We need the handle by which staff push a 335 kg microscope stand. It runs level round the column's covers. Measure from the bottom centre of the front socket, x forward, y sideways.

- Front socket: bore 28.1, 14 deep, opens toward +y.
- Rear socket: same bore and depth, bottom at x −287, y −231, opens toward −x.
- Third support: a spacer's end face at x −512, y −17. An M8 screw in a 12 mm sleeve passes through the handle there, along x.
- The covers fill x −466 to −20 and y −209 to 31. Leave 40 mm for a gloved hand behind them and along their +y side.

The handle takes 250 N fore and aft anywhere. It is wiped with disinfectant daily. 200 a year.

The handle has to link two sockets at right angles and pass round two sides of the column, so one bent tube does it without a joint. I use stainless 304, 28 × 2 mm, polished: it fits the sockets and needs no coating that wipes could wear.

Three bends of 56 mm radius, twice the diameter, join four straight runs. The long runs lie at y 99 and x −526, which leaves 54 and 46 mm for the hand.

A 12.1 mm cross hole takes the sleeve. It is also the weak point. With 250 N at the farther rear corner, 214 mm away, the moment is 54 N m. The holed section has about 475 mm³ left, so the stress is about 113 N/mm², even if the other supports take nothing. 304 yields at about 210 N/mm².

CAD program (CadQuery, mm):

```python
"""Push bar. The bottom centre of the front socket lies at x 48, y 301, z 0."""

import cadquery as cq

BAR_D, BAR_BEND, BAR_X, BAR_Y, BAR_ENDS, BAR_BLOCK = 28, 56, (-478, 48), (70, 400), (-222, 284), (46, 42, 36)
BAR_WALL = 2
BAR_SLEEVE = 12
BAR_SOCKET = 14
BAR_START = (BAR_X[1], BAR_ENDS[1] + BAR_BLOCK[0] / 2 - BAR_SOCKET + 8)
BAR_END = (BAR_ENDS[0] - BAR_BLOCK[0] / 2 + BAR_SOCKET - 8, BAR_Y[0])

BAR_PATH = (
    cq.Workplane("XY")
    .moveTo(*BAR_START)
    .lineTo(BAR_X[1], BAR_Y[1] - BAR_BEND)
    .tangentArcPoint((BAR_X[1] - BAR_BEND, BAR_Y[1]), relative=False)
    .lineTo(BAR_X[0] + BAR_BEND, BAR_Y[1])
    .tangentArcPoint((BAR_X[0], BAR_Y[1] - BAR_BEND), relative=False)
    .lineTo(BAR_X[0], BAR_Y[0] + BAR_BEND)
    .tangentArcPoint((BAR_X[0] + BAR_BEND, BAR_Y[0]), relative=False)
    .lineTo(*BAR_END)
    .wire()
)

part = (
    cq.Workplane("XZ", origin=(*BAR_START, 0))
    .circle(BAR_D / 2)
    .circle(BAR_D / 2 - BAR_WALL)
    .sweep(BAR_PATH)
)

sleeve_hole = (
    cq.Workplane("YZ", origin=(BAR_X[0], BAR_ENDS[1], 0))
    .circle((BAR_SLEEVE + 0.1) / 2)
    .extrude((BAR_D + 2) / 2, both=True)
)

result = part.cut(sleeve_hole)
```
